- What it does: closes the upstream end of a small underwater thruster's hub and leads the water smoothly past it.
- Sits on a flat hub face, 30 mm in diameter. That face is the datum, z = 0, and the hub's edge should continue without a step.
- Must cover a 10 mm collar up to z 6.1, the end of a 4 mm shaft up to z 7, both turning on the axis, and two fixed screw heads, 4.5 mm wide and 2.5 high, 9.5 mm from the axis at 135° and 315°.
- Two M2.5 threads are free for it at 45° and 225°, also 9.5 mm from the axis. They begin 3 mm below the face and are 5.5 mm deep.
- Flooded, fresh or salt water, occasional knocks. It comes off for service with a hex key.
- Quantity: 6,000 yearly; the mould should open straight.

At 6,000 a year a small mould pays easily. PC-ABS takes knocks, and with water on both sides a 1.8 mm wall has no pressure to carry. The water needs a way in, though: through a closed cone's joint it only seeps, and about 7 cm³ of air stays trapped. So the cone has a 2 mm hole through its tip, on the axis, and four notches across its rim, 2 mm wide and 1 mm deep, at 0°, 90°, 180° and 270°, clear of the bosses. With the tip up, down or level, one of these openings lies near the top and lets the air out, but for a small bubble. The worst case is a tip about 20° up with the top midway between two notches: about 1.5 cm³ stays until the thruster is turned. It lifts by 1.5 g and, open to the water, puts no pressure on the wall.

The outside starts at 30 mm, flush with the hub, runs nearly straight for 4 mm and closes in a half ellipse 25 mm from the face. The inside follows it and is 26.4 mm wide at the base, which clears the collar, the shaft and the two fixed screw heads.

Two bosses stand over the free threads. They run outward into the wall, so they are stiff and fill well. Each ends in a 2.5 mm seat under a 4.8 mm well for a 4.5 mm cap head. An M2.5 x 10 screw then passes 2.5 mm of seat and 3 mm of hub and has 4.5 mm left in the thread.

Wells, bosses and walls all lie along the axis with draft, and the hole and the notches open along it too, so the mould needs no slides.

CAD program (build123d, mm):

```python
"""Nose cone. The hub face, the brief's z = 0, lies at z = 13 here; the tip points to +z."""

import math
from bisect import bisect
from itertools import accumulate
from build123d import *

CLEAR = {2.5: 2.8, 3: 3.4, 4: 4.5, 5: 5.5, 6: 6.6}
HUB_TOP = 13
HUB_D = 30
BASE_PCD = 19
CONE_TIP, CONE_WALL, POCKET_D, SEAT_T = 38, 1.8, 4.8, 2.5
VENT_D, NOTCH_W, NOTCH_DEPTH = 2, 2, 1  # a hole in the tip and notches across the rim let water in and air out
UP, DOWN = (0, 0, 1), (0, 0, -1)


def sin(degrees):
    return math.sin(math.radians(degrees))


def cos(degrees):
    return math.cos(math.radians(degrees))


def ring_of(radius, count, start=0):
    return [(radius * cos(start + 360 * k / count), radius * sin(start + 360 * k / count)) for k in range(count)]


def rod(d, z0, z1, at=(0, 0), draft=0):
    """A round bar from z0, where it has the diameter d, to z1; draft in degrees makes it grow on the way."""
    plane, length = Plane((*at, z0), z_dir=UP if z1 > z0 else DOWN), abs(z1 - z0)
    return Solid.make_cone(d / 2, d / 2 + length * sin(draft), length, plane) if draft else Solid.make_cylinder(d / 2, length, plane)


def spaced(points, count):
    """count + 1 points at even steps along a fine polyline."""
    run = [0, *accumulate((b - a).length for a, b in zip(points, points[1:]))]
    spots = [(bisect(run, s := run[-1] * k / count) - 1, s) for k in range(1, count)]
    return [points[0], *(points[i] + (points[i + 1] - points[i]) * ((s - run[i]) / (run[i + 1] - run[i])) for i, s in spots), points[-1]]


def curve(points, count):
    """A spline that follows a fine polyline."""
    knots = spaced(points, count)
    step = sum((b - a).length for a, b in zip(points, points[1:])) / count
    ways = [(points[1] - points[0]).normalized() * step, (points[-1] - points[-2]).normalized() * step]
    return Edge.make_spline(knots, ways, parameters=list(range(count + 1)), scale=False)


MOTOR_SCREWS = ring_of(BASE_PCD / 2, 4, 45)  # the first and third also hold the nose cone


def bullet(d, base, waist, tip, taper):
    """A round body that narrows by taper from its base to its waist, and closes in a half ellipse at its tip."""
    r, way = d / 2 - abs(waist - base) * sin(taper), math.copysign(1, tip - base)
    arc = [Vector(r * cos(a) - abs(tip - waist) * sin(taper) * sin(a) * cos(a), 0, waist + (tip - waist) * sin(a)) for a in range(91)]
    corners = [Vector(0, 0, tip), Vector(0, 0, base), Vector(d / 2, 0, base), arc[0]]
    return Solid.revolve(Face(Wire([curve(arc, 10), *(Edge.make_line(a, b) for a, b in zip(corners, corners[1:]))])), 360, Axis.Z)


def cone_pockets(places, seat, way):
    """The wells and holes for two M2.5 screws whose seats bear at z = seat."""
    return [rod(POCKET_D, seat + way * SEAT_T, seat + way * 30, p, 0.6) for p in places] + [rod(CLEAR[2.5], seat - way * 0.5, seat + way * (SEAT_T + 1), p) for p in places]


with BuildSketch(Plane.XY.offset(HUB_TOP - 2)) as plan:
    with PolarLocations(BASE_PCD / 2 + 4, 2, 45):
        SlotCenterToCenter(8, POCKET_D + 2.2)
bosses = [extrude(face, CONE_TIP - HUB_TOP, dir=UP, taper=-0.6).solid() for face in plan.sketch.faces()]
with BuildPart() as part:
    add(bullet(HUB_D, HUB_TOP, HUB_TOP + 4, CONE_TIP, 1.5))
    add(bullet(HUB_D - 2 * CONE_WALL, HUB_TOP - 1, HUB_TOP + 4, CONE_TIP - CONE_WALL, 1.5).cut(*bosses), mode=Mode.SUBTRACT)
    add(cone_pockets(MOTOR_SCREWS[::2], HUB_TOP, 1), mode=Mode.SUBTRACT)
    add(rod(VENT_D, CONE_TIP - CONE_WALL - 1, CONE_TIP + 1), mode=Mode.SUBTRACT)
    with Locations((0, 0, HUB_TOP)):  # each bar cuts two opposite notches
        Box(HUB_D + 2, NOTCH_W, 2 * NOTCH_DEPTH, mode=Mode.SUBTRACT)
        Box(NOTCH_W, HUB_D + 2, 2 * NOTCH_DEPTH, mode=Mode.SUBTRACT)

result = part.part
```
